Every microscope objective we build comes out a few hundredths of a millimetre too long or too short. This piece corrects that. It lies between a lip in the body and the flange of the front lens cell, and its thickness sets the focus height.

The lip is flat, from 12.4 mm inside to the 15.0 mm bore. The flange above it is 14.97 mm in diameter, and the cell's 12.2 mm neck hangs down through the lip. The nominal gap is 0.2 mm. The fitter picks the thickness by trial in steps of 0.01 mm. The whole lens stack is then clamped on it, so it must lie flat. It stays dry and sees 10 to 40 C. One goes into each objective, 2,000 a year over all thicknesses.

The thickness has to be right without machining, since a 0.2 mm ring is hard to hold and face. So I take it from the material: brass shim strip, kept in steps of 0.01 mm. The year's 2,000 are spread over several thicknesses, which suits a laser better than a die.

The shape is a plain flat ring. Its 12.4 mm hole matches the lip and leaves 0.1 mm round the neck, which also keeps it roughly central. The outside is 14.4 mm. Even pushed fully to one side, the ring stays nearly 0.2 mm clear of the bore's wall, so it can't climb the inner corner and tilt the cell. That leaves a band 1.0 mm wide to carry the clamping force.

After cutting, the rings are tumbled, because a burr would add to the thickness and lift one side.

CAD program (CadQuery, mm):

```python
"""Focus shim. Chosen in steps of 0.01, so that the focus lies 34 below the body's shoulder, which seats on the microscope's nosepiece.

LIP_Z and FLANGE_Z are heights above the objective's tip; the ring is drawn with its underside at 0.
"""

import cadquery as cq

LIP_Z = 4.0
FLANGE_Z = 4.2
LIP_BORE = 12.4
SHIM_D = 14.4

SHIM_T = FLANGE_Z - LIP_Z

result = (
    cq.Workplane("XY")
    .circle(SHIM_D / 2)
    .circle(LIP_BORE / 2)
    .extrude(SHIM_T)
)
```
